In the nose of a warehouse robot, a shelf stands 192 mm above the base plate. Please design the upright that joins them at each front corner of the battery bay. The same piece must fit left and right.

Heights are from the base plate.

- Both ends: one M6 screw on the upright's axis, from below through the base and from above through the shelf.
- Front: a 3 mm guard plate, held by M5 screws at 63 and 143.
- Outer side: a safety radar, 80 mm high and centred at 143. It has M5 threads in its flank at 123 and 163, and must not shift.
- Inner side: the battery's foot comes within 13 mm of the upright's axis.

A person may step on the roof above, so allow 1,000 N straight down. Indoors, dry. Make 400 a year.

This is a short column with threads in several directions. Square bar gives flat seats for guard and radar without milling, so I saw 20 mm 6061 bar to 192 mm. Its side lies 10 mm from the axis, 3 mm clear of the battery's foot. The 1,000 N gives under 4 MPa, even across the radar's screw holes, so the screws set the size, not the load.

Each end has an M6 thread 14 mm deep. The guard's M5 threads go right through from front to back. Turned half round, the post therefore serves the other side, with the radar again outside.

The radar already has threads, so its screws pass through the post from the inner side in 5.5 mm holes. They are countersunk, which keeps the heads flush toward the battery and centres the radar. The nearest crossing holes are 20 mm apart in height, so no thread breaks into another.

The model, in build123d:

```python
"""Nose post. Carries the battery guard on its front and a radar on its outer side."""

from build123d import *

CLEAR = {3: 3.4, 4: 4.5, 5: 5.5, 6: 6.6, 8: 9}  # clearance holes
PITCH = {3: 0.5, 4: 0.7, 5: 0.8, 6: 1, 8: 1.25}
SUNK = 2.24  # countersink, in screw diameters
THIN = 3
FRONT_SLOT = (227, 257, 360)  # a slot in the robot's shell: sill (level with the shelf's top) and lintel, both above the ground, and the y at which it ends
REAR_SLOT = (170, 210, 372)
BASE_Z = 26
BASE_T = 6
FLOOR = BASE_Z + BASE_T
POST = 20
BATTERY_GUARD_Z = 135
BATTERY_GUARD_ROWS = (-40, 40)
RADAR_Z = 175
RADAR_SCREWS = (-20, 20)
SHELF_THREAD = 14
UP = (Align.CENTER, Align.CENTER, Align.MIN)
DOWN = (Align.CENTER, Align.CENTER, Align.MAX)


def blind_thread(face, m, depth):
    """A tapped hole into a face, with the tap drill three pitches deeper."""
    with Locations(face):
        Cylinder(m / 2, depth, align=DOWN, mode=Mode.SUBTRACT)
        Cylinder(round(m - PITCH[m], 1) / 2, depth + 3 * PITCH[m], align=DOWN, mode=Mode.SUBTRACT)


FRONT_POST, REAR_POST = (slot[0] - THIN - FLOOR for slot in (FRONT_SLOT, REAR_SLOT))
POST_GUARD_HOLES = [BATTERY_GUARD_Z + v - FLOOR for v in BATTERY_GUARD_ROWS]
POST_RADAR_HOLES = [Plane((-POST / 2, 0, RADAR_Z + v - FLOOR), z_dir=(-1, 0, 0)) for v in RADAR_SCREWS]


def make_shelf_post(length, cross_holes=()):
    with BuildPart() as post:
        Box(POST, POST, length, align=UP)
        blind_thread(Plane.XY.offset(length), 6, SHELF_THREAD)
        blind_thread(Plane.YX, 6, SHELF_THREAD)
        for z in cross_holes:
            with Locations(Plane.XZ.location * Pos(0, z)):
                Hole(5 / 2)
    return post.part


with BuildPart() as post:
    add(make_shelf_post(FRONT_POST, POST_GUARD_HOLES))
    with Locations(POST_RADAR_HOLES):
        CounterSinkHole(CLEAR[5] / 2, SUNK * 5 / 2, counter_sink_angle=90)

result = post.part
```
